- Job: the outer side of a fork that holds the pivot pin of a rocking wheel carrier on an indoor robot. A steel wall forms the inner side.
- Datum: the pin's axis, x forward, z up.
- Pin: 16 mm. It must run true through both sides of the fork, which are 30 mm apart.
- Foot: the part stands on a 5 mm steel base plate, 72 mm below the pin. Between two cut-outs the plate offers a strip from x = -30 to x = +16.
- Load: thresholds put up to 1,500 N on the pin in any direction across it, shared by the two sides. The carrier can also push outward along the pin with 300 N.
- Indoors, on mopped floors.
- 4,000 a year.

The sideways push decides the thickness. 300 N at 72 mm bends the foot, 40 mm wide, about its weak axis: at 10 mm thick that gives 32 MPa, at 5 mm it would be 130 MPa, right in a weld that is shaken all day. Half the pin load, 750 N fore and aft, adds only 20 MPa. So I take 10 mm S355, laser-cut flat, welded to the base plate and powder-coated.

The foot runs from x = -26 to +14, which keeps it on the strip with a little plate left at both ends for the weld. Above it the outline leans forward to centre on the pin, and ends in a rounded head 36 mm wide with 10 mm of steel over the hole.

Welding pulls a fork out of line by more than a pin tolerates. The 16 mm hole is therefore drilled together with the wall's after welding. The model shows it finished; the laser must leave it out of both sides, or the drill has no steel left to true it in.

The model, in build123d:

```python
"""Bogie cheek. The outer side of a bogie's fork; its hole, which is its origin, is drilled in line with the wall's.
It is drawn lying flat: x points forward, y up, and z along the pin."""

from math import radians, sin, tan
from build123d import *

CHASSIS_Z = 43
CHASSIS_T = 5
CHASSIS_TOP = CHASSIS_Z + CHASSIS_T
BOGIE_X = 100
BOGIE_Z = 120
BOGIE_T = 10
BOGIE_PIN_D = 16
CHEEK_X = (74, 114)
CHEEK_R = 18
CUT = Mode.SUBTRACT


def circles(points, d, mode=CUT):
    with Locations(*points):
        Circle(d / 2, mode=mode)


def rounded(points, radii=0):
    """A polygon with a radius at each corner."""
    radii = radii if isinstance(radii, (list, tuple)) else [radii] * len(points)
    corners = [Vector(*p) for p in points]
    turns = []
    for before, corner, after, r in zip(corners[-1:] + corners, corners, corners[1:] + corners[:1], radii):
        a, b = (before - corner).normalized(), (after - corner).normalized()
        half = radians(a.get_angle(b)) / 2
        turns.append([corner + a * (r / tan(half)), corner + (a + b).normalized() * (r / sin(half) - r), corner + b * (r / tan(half))] if r else [corner])
    edges = []
    for turn, following in zip(turns, turns[1:] + turns[:1]):
        edges += [Edge.make_three_point_arc(*turn)] if len(turn) == 3 else []
        edges += [Edge.make_line(turn[-1], following[0])] if (turn[-1] - following[0]).length > 1e-6 else []
    face = Face(Wire(edges))
    return face if face.normal_at().Z > 0 else -face


(x0, x1), foot = (x - BOGIE_X for x in CHEEK_X), CHASSIS_TOP - BOGIE_Z
with BuildPart() as cheek:
    with BuildSketch():
        add(rounded([(x0, foot), (x1, foot), (CHEEK_R, CHEEK_R), (-CHEEK_R, CHEEK_R)], [0, 0, CHEEK_R - 3, CHEEK_R - 3]))
        circles([(0, 0)], BOGIE_PIN_D)
    extrude(amount=BOGIE_T)

result = cheek.part
```
